- Clamps a centrifuge's rotor on its spindle, and pulls it off the spindle's cone again when undone.
- Datum: the seat in the rotor's hub (z 0, upward).
- Hub: bore of Ø17.4 above the seat, open at z 26; hole of Ø12.1 through the seat.
- Spindle: hardened stainless, M8 x 1.25, thread from z 1 to its tip at z 10.
- A ring fixed in the hub has its underside at z 13 and a bore of Ø13.3. The nut goes in before the ring and stays captive under it.
- It should start to lift the rotor after about three turns, while still well on its thread.
- Tool: 8 mm hexagon key, from above. Torque 4 N·m, so about 2,500 N of clamp.
- Autoclaved with the rotor at 121 °C. 2,000 a year.

The nut has to push down on the seat and up on the ring, so it is a sleeve with a flange at its foot. It is turned from free-cutting stainless 303, which stands the autoclave, and the socket is broached.

The flange is Ø17 and 9 high. That leaves 4 mm under the ring, or 3.2 turns, before it starts to jack. By then about 5 mm of the spindle's thread is still engaged.

Below, the flange bears on a ring from Ø12.1 to Ø16, about 86 mm², so 2,500 N gives 29 MPa.

The neck of Ø13 passes the retaining ring with 0.15 of play a side and ends 1 mm below the hub's top. The hexagon is 8.1 across flats and 8 deep, with 1.8 of wall at its corners. Between socket and thread lie 4 mm of plain bore, where the broach's chips can go.

The part in build123d (millimetres):

```python
"""Rotor nut, upright. The seat in the hub, z 0 in the brief, lies at z 181 here."""

from build123d import *

NUT_Z = 181
NUT = [(6, 206), (6.5, 205.5), (6.5, 190), (8.5, 190), (8.5, NUT_Z + 0.5), (8, NUT_Z)]
NUT_KEY, NUT_KEY_Z = 8, 198


def outline(points):
    """A face through the points; a third number rounds that corner."""
    face = Face(Wire.make_polygon([p[:2] for p in points]))
    for p in points:
        if len(p) > 2:
            face = face.fillet_2d(p[2], [face.vertices().sort_by_distance(p[:2])[0]])
    return face if face.normal_at().Z > 0 else -face


def turned(profile, mode=Mode.ADD):
    return revolve(Plane.XZ * (profile if isinstance(profile, Face) else outline(profile)), Axis.Z, mode=mode)


def level(z):
    return Plane.XY.offset(z)


with BuildPart() as p:
    turned([(4, NUT[0][1]), *NUT, (4, NUT_Z)])
    with BuildSketch(level(NUT_KEY_Z)):
        RegularPolygon(NUT_KEY / 2 + 0.05, 6, major_radius=False)
    extrude(amount=NUT[0][1] - NUT_KEY_Z, mode=Mode.SUBTRACT)

result = p.part
```
